- Lower half of a catch that holds a hanging LED cabinet by its lock. Sizes are from the lock's axis and the beam floor on which this part sits; "front" is towards the screen.
- The lock's 14 mm head comes up through it.
- A steel jaw, 22 wide, from 15 behind the axis to 10 in front, stands with its base at 3 mm and slides 11 forwards. It presses down with 1,880 N, five times that in test.
- A cover, 60 × 42, closes it at 19 mm. Two 6 mm springs lie at ±16, their axes at 20.5, from 9 behind to 18 in front.
- A cabinet pin's tip, 8.5 across, stands 2 above the floor, 19 to one side and 11.5 in front; the side differs between left and right catches.
- It enters through a window 66 wide. Rain and grit get in. 2,000 a year.

The load should go straight down, so the jaw stands on a 3 mm web that lies flat on the beam's floor. Everything is in compression, and 6061-T6 is enough. I mill it from flat bar and hard anodise it against the sliding jaw.

The channel is 16 deep and 22.4 wide, 0.2 mm clear each side of the jaw. It runs out through the front face, so grit and rain can be pushed out. The lock comes in through a 14.5 mm hole.

Shallow grooves take the lower part of each spring. Underneath, a pocket 10 across and 4 deep clears the cabinet pin's tip. I cut it on both sides, so one part serves left and right.

Two counterbored holes let M4 screws close the cover from below, and two blind M5 threads hold the unit to the beam. Two through holes of 3.97 grip 4 mm dowels at both ends, which line up cover, spacer and beam.

The model, in CadQuery:

```python
"""Receiver spacer."""

import math
import cadquery as cq

SIDES = (-1, 1)
PITCH = {3: 0.5, 4: 0.7, 5: 0.8, 6: 1, 8: 1.25, 10: 1.5, 24: 3}  # ISO 261 coarse
TAP_DRILL = {3: 2.5, 4: 3.3, 5: 4.2, 6: 5, 8: 6.8, 10: 8.5, 24: 21}
CLEARANCE = {3: 3.4, 4: 4.5, 5: 5.5, 6: 6.6, 24: 25}
DRILL_POINT = 140
SMALL_EDGE = 0.5
ENTRY_HOLE = 14.5  # for the lock's head, taken as 14 mm
COUNTERBORE, COUNTERBORE_DEPTH = {4: 7.5, 5: 9.2}, 6  # for the cap screws that go in from below
PINS = [(s * x, y) for x, y in ((111.5, 5), (69, 14)) for s in SIDES]
LOCK_X, LOCK_Y = 130.5, -6.5
RECEIVER_L = 60
RECEIVER_W = 42
RECEIVER_R = 6
SPACER_H = 19
HOUSING_SCREW = 4
HOUSING_SCREWS = [(s * 24.5, 0) for s in SIDES]
RECEIVER_SCREW = 5
RECEIVER_TAPPED = 12
RECEIVER_SCREWS = [(s * 16.5, -6.5) for s in SIDES]
DOWELS = [(s * 24.5, -14) for s in SIDES]  # two in each hole of the spacer: one for the housing, one for the floor
DOWEL_TIGHT = 3.97
PIN_ROOM, PIN_ROOM_DEPTH = 10, 4  # clears the tip of a hung cabinet's locating pin
JAW_W = 22
JAW_PLAY = 0.2
CHANNEL_DEPTH, CHANNEL_R = 16, 3.5  # the jaw's greased channel, open at the front (+y) for grit and rain
SLIDE_T = 3.04
WAY_L = 36
WAY_R = 2.5
SPRING_X = 16
SPRING_FITTED = 27
SPRING_ROOM = 6.4
PIN_ROOMS = [(s * (LOCK_X - PINS[1][0]), PINS[1][1] - LOCK_Y) for s in SIDES]
SPRING_Y, SPRING_Z = WAY_L / 2 - SPRING_FITTED, SLIDE_T / 2
SPRING_GROOVES = [(s * SPRING_X, SPRING_Y + SPRING_FITTED / 2) for s in SIDES]
SPRING_GROOVE_L = SPRING_FITTED + WAY_R


def tan(degrees):
    return math.tan(math.radians(degrees))


def point_length(diameter):
    """Length of a drill's point."""
    return diameter / 2 / tan(DRILL_POINT / 2)


def drilled_depth(thread, tapped):
    """Depth of the tap drill under a blind thread."""
    return tapped + 3 * PITCH[thread]


def cut_pointed_holes(body, places, diameter, depth):
    """Holes with a pointed end, drilled up from the underside."""
    r = diameter / 2
    drill = (
        cq.Workplane("XZ")
        .polyline([(0, 0), (r, 0), (r, depth), (0, depth + point_length(diameter))])
        .close()
        .revolve(360, (0, 0, 0), (0, 1, 0))
    )
    for x, y in places:
        body = body.cut(drill.translate((x, y, 0)))
    return body


UNDERSIDE = cq.Workplane(cq.Plane(origin=(0, 0, 0), xDir=(-1, 0, 0), normal=(0, 0, -1)))
TOP = cq.Workplane("XY", origin=(0, 0, SPACER_H))

spacer = (
    cq.Workplane("XY")
    .box(RECEIVER_L, RECEIVER_W, SPACER_H, centered=(True, True, False))
    .edges("|Z")
    .fillet(RECEIVER_R)
)

# the jaw's channel, with a chamfered mouth
channel = (
    cq.Workplane("XY", origin=(0, CHANNEL_R, SPACER_H))
    .rect(JAW_W + 2 * JAW_PLAY, WAY_L + 2 * CHANNEL_R)
    .extrude(-CHANNEL_DEPTH)
    .edges("|Z")
    .fillet(CHANNEL_R)
)
mouth = cq.selectors.BoxSelector(
    (-JAW_W / 2 - 1, -WAY_L / 2 - 1, SPACER_H - 0.1),
    (JAW_W / 2 + 1, RECEIVER_W / 2 - 1, SPACER_H + 0.1),
)
spacer = spacer.cut(channel).edges(mouth).chamfer(SMALL_EDGE)

# holes from below
spacer = (
    spacer.copyWorkplane(UNDERSIDE)
    .pushPoints([(0, 0)])
    .cskHole(ENTRY_HOLE, ENTRY_HOLE + 2 * SMALL_EDGE, 90)
    .copyWorkplane(UNDERSIDE)
    .pushPoints(HOUSING_SCREWS)
    .cboreHole(CLEARANCE[HOUSING_SCREW], COUNTERBORE[HOUSING_SCREW], COUNTERBORE_DEPTH)
    .copyWorkplane(UNDERSIDE)
    .pushPoints(RECEIVER_SCREWS)
    .hole(RECEIVER_SCREW, RECEIVER_TAPPED)
)
spacer = cut_pointed_holes(spacer, PIN_ROOMS, PIN_ROOM, PIN_ROOM_DEPTH)
spacer = cut_pointed_holes(
    spacer, RECEIVER_SCREWS, TAP_DRILL[RECEIVER_SCREW], drilled_depth(RECEIVER_SCREW, RECEIVER_TAPPED)
)

# dowel holes, chamfered at both ends
for face in (TOP, UNDERSIDE):
    spacer = (
        spacer.copyWorkplane(face)
        .pushPoints(DOWELS)
        .cskHole(DOWEL_TIGHT, DOWEL_TIGHT + 2 * SMALL_EDGE, 90)
    )

for x, y in SPRING_GROOVES:
    groove = (
        cq.Workplane("XY", origin=(x, y, SPACER_H))
        .rect(SPRING_ROOM, SPRING_GROOVE_L)
        .extrude(-(SPRING_ROOM / 2 - SPRING_Z))
        .edges("|Z")
        .fillet(WAY_R)
    )
    spacer = spacer.cut(groove)

result = spacer
```
